A robotic thumb swings on a ball held between two cheeks, and a pivot at each pole joins ball and cheek: 800 a year. Heights are from the ball's centre along the swing axis. The ball ends at 13 mm, where a 6 × 10 × 3 mm bearing sits flush in it, from 10 to 13 mm. The cheek runs from 13.3 to 16.1 mm with a 7 mm reamed hole, and a 9 mm recess lies above it. Seven thin leads run along the axis through one of the pivots, in a bushing of 4.2 mm outside diameter. The pivots go in from outside, once the ball is between the cheeks. Each carries about 70 N sideways when the thumb presses hardest. The bearing must not be squeezed endways.

The leads have to pass along the axis, so the pivot is a tube with a 4.2 mm bore. Turned from 303 stainless, its journal still has 0.9 mm of wall. With 70 N acting 1.8 mm from the cheek, bending there is only about 8 MPa.

Three diameters do three jobs. The 5.98 mm journal slides into the bearing and is fixed with retaining compound, since pressing it in would push on the balls. The 7.02 mm body is pressed into the cheek's reamed hole. An 8.6 mm flange, 0.7 mm thick, lands in the recess and sets the depth.

With the flange seated, the shoulder below the body stands at 13.05 mm, 0.05 mm clear of the bearing's face. So the force of pressing ends in the cheek and never reaches the bearing. The journal has a 0.3 mm lead-in, because it enters the ring out of sight. Both poles take the same part.

The model, in build123d:

```python
"""Dome pivot."""

from build123d import *

PRESS = 0.02
DOME_H = 26
END_FLOAT = 0.05
BEARINGS = {"Worm bearing": (3, 8, 3), "Swing bearing": (6, 10, 3), "Turn bearing": (10, 19, 5)}  # 693, MR106, 6800
ADD = Mode.ADD


def outline(*corners):
    """A polygon; a third number rounds that corner."""
    points = [c[:2] for c in corners]
    clockwise = sum(a[0] * b[1] - a[1] * b[0] for a, b in zip(points, points[1:] + points[:1])) < 0
    with BuildSketch() as shape:
        Polygon(*(points[::-1] if clockwise else points), align=None)
        for u, v, radius in (c for c in corners if len(c) == 3):
            fillet(shape.vertices().sort_by_distance((u, v, 0))[0], radius)
    return shape.sketch


def lathe(*corners, mode=ADD, at=Location()):
    """Revolves an (r, z) outline about the z of the frame at."""
    return revolve(at * (Plane.XZ * outline(*corners)), at.z_axis, mode=mode)


LEAD_WAY_D = 4.2
PIVOT_D = 7
PIVOT_TOP = 16.8
PIVOT_FLANGE = (8.6, 16.1)


def dome_pivot_outline():
    """It is pressed in until its flange meets the cheek; its journal slides into the bearing, and its shoulder stays clear."""
    bore, _, width = BEARINGS["Swing bearing"]
    r, journal, R, (flange, seat) = LEAD_WAY_D / 2, (bore - PRESS) / 2, (PIVOT_D + PRESS) / 2, PIVOT_FLANGE
    low, shoulder = DOME_H / 2 - width, DOME_H / 2 + END_FLOAT
    return [(r, low), (journal - 0.3, low), (journal, low + 0.3), (journal, shoulder), (R - 0.2, shoulder), (R, shoulder + 0.3), (R, seat), (flange / 2, seat), (flange / 2, PIVOT_TOP), (r, PIVOT_TOP)]


with BuildPart() as pivot:
    lathe(*dome_pivot_outline())

result = pivot.part
```
